Top shell of a bench-top plate shaker; it carries everything and sheds spills. 3,000 a year. Datum (x,y,z): centreline, rear edge, bench.

Drive: a 90 mm motor hangs below z 55; M4 seats facing down at (±30,45/129,58); a 16 mm crank neck rises at (0,87), weights spin below z 74.2. Guide: deck at z 78.5, M5 at (±30,31.5). Base, 155.2x254.7, fits inside: M4 at (±70.5,33,52), (±70.5,232,34). Earths: M4 at (±66,84,58). Power board: M3 at (-58/62,153/191,46). Inlet 26.4x29.4 at (-48.8,17,42.5). Blank 31.5x14.5 at (44.5,17,37.5). Switch 21x15 at (-77,199,20).

Panel: tilted 14.7° at (0,241.7,50.3). From there (right,up): control board 11.65 below, M3 at (-39,-9), (12,-6), (-56,31), (54,24); keys at (-53/-25.5/-7.5,0); window flange 30.5x25.5 at (-16.5,27); 6 mm shaft at (44,0); covering film 158x92, from -24.5 up.

The drive shakes with 13 N at 1,100 rpm, and the motor sheds 22 W.

Motor and guide must stay in line, the motor needs cooling and the mains parts need an earthed shell. One A380 die casting does all three, and 3,000 a year pays for the die. The top is 3 mm thick.

The top is an arch of 650 mm radius, so spills run off. The crank passes through a 20 mm hole with a rim 2 mm high round it. The hollow, most bosses, the side flutes and the switch's bay open downward with draft, so the die needs no slides.

The front face leans in 14° toward the bench. That would leave the wall some 10 mm thick near its top, so blades of the upper die core it through slots that the panel's film covers. It stays solid behind the knob.

Six bosses, for the motor plate and the earths, are cast 0.5 mm high and milled. That sets the drive square and gives the earth screws bare metal. The control board's bosses are cast upright and spot-faced on the panel's slant.

CAD program (CadQuery, mm):

```python
"""Housing."""

from math import cos, radians, sin, sqrt, tan
import cadquery as cq

WIDTH, LENGTH, SKIRT_Z, INNER_WIDTH = 165, 268, 7, 156.4
ARCH_R, CROWN_Y, CROWN_Z = 650, 77, 71.5
WALL, EDGE_R, DRAFT, BOSS_DRAFT, NOSE_LEAN = 3, 1.5, 0.75, 1.5, 14
STEP, STEP_DROP = 0.7, 23
FLUTES, FLUTE_Y, FLUTE_PITCH, FLUTE_R, FLUTE_DEPTH, FLUTE_DROP = 7, 22, 20, 7, 1.2, 35
COLLAR, COLLAR_SLOPE, DECK_Z = (104, 128), 10, 78.5
SHAFT_HOLE, RIM_D, RIM_H = 20, 25, 2  # spill rim round the eccentric
LIP_Z, JOINT_Z, LEDGE_Z, REAR_Y, REAR_T = 60.5, 42, 20.5, 17.25, 2
COLUMN_D, COLUMN_X, COLUMN_Y = 11, 70.5, 10.5
NOSE_Y, NOSE_CORE = 257.2, (258.2, 17, 5.5)  # inside of the nose; y, tip and thickness of the die's blades there
NOSE_CORES = [(-70.5, 7), *[(-10.5 + 24.5 * k, 19.5) for k in range(4)]]  # x and width, beside the knob
BASE_SCREWS = [(s * COLUMN_X, y, z) for y, z in ((33, 52), (232, 34)) for s in (-1, 1)]
EARTHS = [(s * 66, 84, 58) for s in (-1, 1)]
PLAY, COATED_PLAY, STOCK, SPOT_D = 0.2, 0.8, 0.5, 12
INLET_X = -48.8
INLET_Z = 42.5
INLET_BODY = (26.4, 29.4)
BLANK_X = 44.5
BLANK_Z = 37.5
BLANK = (31.5, 14.5)
SWITCH_Y = 199
SWITCH_Z = 20
BEZEL = (21, 15)
BAY_W = 40
BAY_FLARE = 36
KEY_ROW, OVERLAY_Y, OVERLAY_W, FILM = 166.5, (-24.5, 67.5), 158, 0.25
KEY_XS = (-53, -25.5, -7.5)
KEY_H = 0.6
KEY_HOLE = 22
WINDOW_X, WINDOW_Y, WINDOW = -16.5, 27, (22.5, 17.5)
PANE, PANE_T = (30.5, 25.5), 1.1  # the window's flange, which the film is stuck to
KNOB_X = 44
KNOB_D = 35
KNOB_RING_D, KNOB_RING_H = 41, 2.5
POT_HOLE = 8
KEY_SWITCH_H = 12
BOARD_DROP = KEY_SWITCH_H - KEY_H + FILM  # the stems reach the keys
CONTROL_HOLES = [(-39, -9), (12, -6), (-56, 31), (54, 24)]
POWER_AT = (2, 172, 46)
POWER_HOLES = [(x, y) for x in (-60, 60) for y in (-19, 19)]
ORBIT, MOTOR_Y = 3, 87
THROW = ORBIT / 2
MOTOR_Z = 55
PLATE_T, MOUNTS = 3, [(x, y) for x in (-30, 30) for y in (-42, 42)]
TABLE_Y = MOTOR_Y + THROW
ANCHOR_SCREW = (30, -57)
PITCH = {3: 0.5, 4: 0.7, 5: 0.8, 6: 1}
FLIP = cq.Location((0, 0, 0), (1, 0, 0), 180)


def slope(angle):
    return tan(radians(angle))


def pos(x, y, z=0):
    return cq.Location((x, y, z))


def below(place, depth):
    """The point so far straight below a place."""
    x, y, z = place.toTuple()[0]
    return x, y, z - depth


def beyond(place):
    """All that lies on the +z side of a place."""
    size = 4 * LENGTH
    return cq.Solid.makeBox(size, size, size).moved(place * pos(-size / 2, -size / 2))


def arch_z(y, depth=0):
    """Height of the arched top, or of a face so far under it."""
    return CROWN_Z - ARCH_R + sqrt((ARCH_R - depth) ** 2 - (y - CROWN_Y) ** 2)


def arch(depth=0):
    """All that lies so far under the arched top."""
    end = cq.Plane((-WIDTH, CROWN_Y, CROWN_Z - ARCH_R), (0, 0, -1), (1, 0, 0))
    return cq.Workplane(end).circle(ARCH_R - depth).extrude(2 * WIDTH)


def on_panel(x=0, y=0):
    """A place on the curved panel, z along its normal."""
    a = (KEY_ROW - y) / ARCH_R
    origin = (-x, CROWN_Y + ARCH_R * sin(a), CROWN_Z - ARCH_R * (1 - cos(a)))
    return cq.Location(cq.Plane(origin, (-1, 0, 0), (0, sin(a), cos(a))))


def boss(place, d, height, draft=BOSS_DRAFT):
    """A round boss that widens from its free end at place to its root."""
    return cq.Solid.makeCone(d / 2, d / 2 + height * slope(draft), height).moved(place)


def pad(x, y, z, size, height, draft=DRAFT, r=0):
    """A drafted block that stands on z, or hangs from it if its height is negative."""

    def plan(inset):
        sketch = cq.Sketch().rect(size[0] - 2 * inset, size[1] - 2 * inset)
        return sketch.vertices().fillet(r - inset) if r else sketch

    end = plan(abs(height) * slope(draft)).moved(pos(0, 0, height))
    return cq.Workplane("XY", origin=(x, y, z)).placeSketch(plan(0), end).loft()


def tapped(place, d, depth):
    """A blind metric thread that goes in along -z of place, with its core hole three pitches deeper."""
    r, deep = (d - PITCH[d]) / 2, depth + 3 * PITCH[d]
    hole = (
        cq.Workplane("XZ")
        .polyline([(0, 0), (0, -deep - r / slope(59)), (r, -deep), (r, -depth), (d / 2, -depth), (d / 2, 0)])
        .close()
        .revolve(360, (0, 0, 0), (0, 1, 0))
    )
    return hole.val().moved(place)


PANEL = on_panel()
DRIVE = pos(0, MOTOR_Y)
GUIDE = pos(0, TABLE_Y, DECK_Z)
POWER = cq.Location(POWER_AT) * FLIP
PANE_SEAT = on_panel(WINDOW_X, WINDOW_Y) * pos(0, 0, -FILM - PANE_T)
CONTROL = PANEL * pos(0, 0, -BOARD_DROP)
KNOB = PANEL * pos(KNOB_X, 0)
ANCHOR_SCREWS = [(s * ANCHOR_SCREW[0], ANCHOR_SCREW[1]) for s in (-1, 1)]
HOUSING_TAPS = [
    *[(cq.Location(seat) * FLIP, 4, 11) for seat in BASE_SCREWS],
    *[(GUIDE * pos(x, y), 5, 10) for x, y in ANCHOR_SCREWS],
    *[(POWER * pos(x, y), 3, 7.5) for x, y in POWER_HOLES],
]
FACED_TAPS = [
    *[(DRIVE * pos(x, y, MOTOR_Z + PLATE_T) * FLIP, 4, 9) for x, y in MOUNTS],
    *[(cq.Location(seat) * FLIP, 4, 8) for seat in EARTHS],
]
PANEL_TAPS = [(CONTROL * pos(x, y) * FLIP, 3, 7.5) for x, y in CONTROL_HOLES]
CAST_BOSSES = HOUSING_TAPS + [(place * pos(0, 0, STOCK), d, depth) for place, d, depth in FACED_TAPS]


def side_x(z):
    """Half the width of the housing above its step; the sides lean in toward the bench."""
    return WIDTH / 2 - (CROWN_Z - z) * slope(DRAFT)


def nose(inset=0):
    """The front face, which leans in toward the bench."""
    face = cq.Plane((0, LENGTH, arch_z(LENGTH)), (1, 0, 0), (0, 1, -slope(NOSE_LEAN)))
    return cq.Location(face) * pos(0, 0, -inset)


def housing_outside():
    height = CROWN_Z - SKIRT_Z
    body = (
        pad(0, LENGTH, CROWN_Z + 1, (2 * side_x(CROWN_Z + 1), 2 * LENGTH), -height - 1)
        .intersect(arch())
        .cut(beyond(nose()))
    )
    body = body.edges().filter(lambda e: e.Center().z > SKIRT_Z + 1).fillet(EDGE_R)
    # the step along each side, and the flutes under it
    body = body.cut(arch(STEP_DROP).cut(pad(0, CROWN_Y, CROWN_Z, (WIDTH - 2 * STEP, 3 * LENGTH), -CROWN_Z)))
    for side in (-1, 1):
        for y in range(FLUTE_Y, FLUTE_Y + FLUTES * FLUTE_PITCH, FLUTE_PITCH):
            z = arch_z(y, FLUTE_DROP)
            place = (
                pos(side * (side_x(z) - STEP + FLUTE_R - FLUTE_DEPTH), y, z)
                * cq.Location((0, 0, 0), (0, 1, 0), side * DRAFT)
                * cq.Location((0, 0, 0), (0, 0, 1), 90 - 90 * side)
            )
            flute = cq.Workplane("XY").circle(FLUTE_R).extrude(-z).union(cq.Workplane("XY").sphere(FLUTE_R, angle1=0))
            body = body.cut(flute.val().moved(place))
    # the collar under the guide
    body = body.union(pad(0, TABLE_Y, DECK_Z, COLLAR, -15, -COLLAR_SLOPE, r=3))
    body = body.faces(">Z").edges().fillet(1)
    body = body.union(boss(DRIVE * pos(0, 0, DECK_Z + RIM_H) * FLIP, RIM_D, RIM_H + 1, 10))
    # the overlay's recess, and the ring under the knob
    top, bottom = (on_panel(0, y).toTuple()[0][1] for y in OVERLAY_Y[::-1])
    recess = pad(0, (top + bottom) / 2, SKIRT_Z, (OVERLAY_W + 2 * PLAY, bottom - top + 4 * PLAY), CROWN_Z, 0)
    body = body.cut(recess.cut(arch(FILM)))
    cone = cq.Solid.makeCone(KNOB_RING_D / 2 + 0.6, KNOB_D / 2 + 0.8, KNOB_RING_H + 1.5)
    ring = cq.Workplane(obj=cone).edges(">Z").fillet(2)
    return body.union(cq.Workplane(obj=ring.val().moved(KNOB * pos(0, 0, -1.5))))


def housing_room():
    """The hollow of the housing, with its walls and bosses"""
    foot, tall = LEDGE_Z + PLAY, DECK_Z - LEDGE_Z
    front = cq.Location(cq.Plane((0, NOSE_Y, SKIRT_Z), (1, 0, 0), (0, 1, slope(1))))
    room = (
        pad(0, LENGTH / 2, SKIRT_Z, (INNER_WIDTH, LENGTH + 20), DECK_Z)
        .intersect(arch(WALL))
        .cut(beyond(front))
    )
    room = room.edges().filter(lambda e: e.Center().z > JOINT_Z and e.Center().y > 0).fillet(EDGE_R)
    room = room.union(pad(0, TABLE_Y, DECK_Z - WALL, [v - 2 * WALL for v in COLLAR], -15, -COLLAR_SLOPE, r=2))

    # the lip over the rear recess; the rear wall, notched for inlet and blank, with a hollow column at each end
    lip = pad(0, -WALL, LIP_Z, (WIDTH, 4 * WALL), 15, -BOSS_DRAFT)
    ports = (
        cq.Workplane("XZ", origin=(0, REAR_Y + WALL, 0))
        .placeSketch(*rear_ports(COATED_PLAY))
        .extrude(2 * WALL)
    )
    rear = pad(0, REAR_Y, JOINT_Z + PLAY, (2 * COLUMN_X, REAR_T), 30, -DRAFT).cut(ports)
    for side in (-1, 1):
        x = side * COLUMN_X
        rear = (
            rear.union(boss(pos(x, COLUMN_Y, foot), COLUMN_D, tall, DRAFT))
            .union(pad(x + side * WALL, COLUMN_Y + 3, foot, (COLUMN_D + 2 * WALL, 9), tall, -DRAFT))
            .cut(pad(x + side * 1.8, REAR_Y, foot, (COLUMN_D - 1, 2 * (REAR_Y - COLUMN_Y) - 1), tall, DRAFT, r=2))
        )
    walls = lip.union(rear)
    for place, d, depth in CAST_BOSSES:
        hangs = place.toTuple()[0][2] < DECK_Z
        walls = walls.union(boss(place * (FLIP if hangs else pos(0, 0, -depth - 5)), 2 * d + 0.5, 25))
    # the control board's bosses stand along the pull and end on its slant
    slant = beyond(CONTROL * pos(0, 0, -STOCK))
    for place, d, _ in PANEL_TAPS:
        post = boss(cq.Location(below(place, 2)) * pos(0, 1.2), d + 4.5, 20)
        walls = walls.union(cq.Workplane(obj=post).intersect(slant))
    return room.cut(walls)


def rear_ports(play):
    """The openings for inlet and blank: close in the base, which places them, and wide in the coated housing."""
    ports = []
    for x, z, (w, h) in ((INLET_X, INLET_Z, INLET_BODY), (BLANK_X, BLANK_Z, BLANK)):
        u, v = (w + play) / 2, (h + play) / 2
        middle = u + h / 2 * slope(DRAFT)  # drafted both ways from the joint
        points = [
            (x + u, z - v),
            (x + middle, JOINT_Z),
            (x + u, z + v),
            (x - u, z + v),
            (x - middle, JOINT_Z),
            (x - u, z - v),
        ]
        ports.append(cq.Sketch().polygon([*points, points[0]]).vertices("<Y or >Y").fillet(2))
    return ports


def housing_openings():
    """What the upper die forms: openings for eccentric, display and keys, and the inside of the leaning nose."""
    openings = cq.Workplane(obj=boss(DRIVE * pos(0, 0, DECK_Z - WALL - 1), SHAFT_HOLE, 2 * WALL + RIM_H, 3))
    under = below(PANE_SEAT, 2 * WALL)
    openings = openings.union(pad(*under, WINDOW, 4 * WALL, -BOSS_DRAFT, r=1))
    # the pane's rebate
    rebate = pad(*under, [v + PLAY for v in PANE], 4 * WALL, -BOSS_DRAFT, r=1)
    openings = openings.union(rebate.intersect(beyond(PANE_SEAT)))
    # one opening for the start key, one for both timer keys
    start, tens, units = KEY_XS
    openings = openings.union(boss(cq.Location(below(on_panel(start), 2.5 * WALL)), KEY_HOLE, 4 * WALL))
    length, grow = units - tens + KEY_HOLE, 2 * 4 * WALL * slope(BOSS_DRAFT)
    timer = (
        cq.Workplane("XY", origin=below(on_panel((tens + units) / 2), 2.5 * WALL))
        .slot2D(length, KEY_HOLE)
        .workplane(offset=4 * WALL)
        .slot2D(length + grow, KEY_HOLE + grow)
        .loft()
    )
    openings = openings.union(timer)
    # blades that reach down through the top, under the overlay
    y, tip, thickness = NOSE_CORE
    for x, width in NOSE_CORES:
        blade = pad(x, y, tip, (width, thickness), arch_z(y) + WALL - tip, -2, r=1)
        openings = openings.union(blade.cut(beyond(nose(WALL))))
    return openings


def bay_outline(grow=0):
    """The mains switch's bay in plan, wide at the outside of the housing."""
    points = []
    for depth, ends in ((-grow, (-1, 1)), (2 * WALL + grow, (1, -1))):
        half = BAY_W / 2 + grow / sin(radians(BAY_FLARE)) - depth / slope(BAY_FLARE)
        points += [(-WIDTH / 2 + depth, SWITCH_Y + s * half) for s in ends]
    return points


def housing_casting():
    casting = housing_outside().cut(housing_room()).cut(housing_openings())
    # the flared bay of the mains switch, open toward the bench
    drop = SWITCH_Z + 5
    bay = (
        cq.Workplane("XY", origin=(0, 0, SWITCH_Z + (BEZEL[1] + COATED_PLAY) / 2))
        .polyline(bay_outline())
        .close()
        .workplane(offset=-drop)
        .polyline(bay_outline(drop * slope(BOSS_DRAFT)))
        .close()
        .loft()
    )
    casting = casting.cut(bay)
    for place, d, depth in CAST_BOSSES:
        if d > 3:
            casting = casting.cut(boss(place * FLIP, d - PITCH[d] - 0.2, depth, -2))
    return casting


housing = housing_casting()
for place, _, _ in FACED_TAPS + PANEL_TAPS:
    housing = housing.cut(cq.Solid.makeCylinder(SPOT_D / 2, 2 * STOCK).moved(place))
for hole in HOUSING_TAPS + FACED_TAPS + PANEL_TAPS:
    housing = housing.cut(tapped(*hole))
housing = housing.cut(cq.Solid.makeCylinder(POT_HOLE / 2, 3 * WALL).moved(KNOB * pos(0, 0, -1.5 * WALL)))

result = housing
```
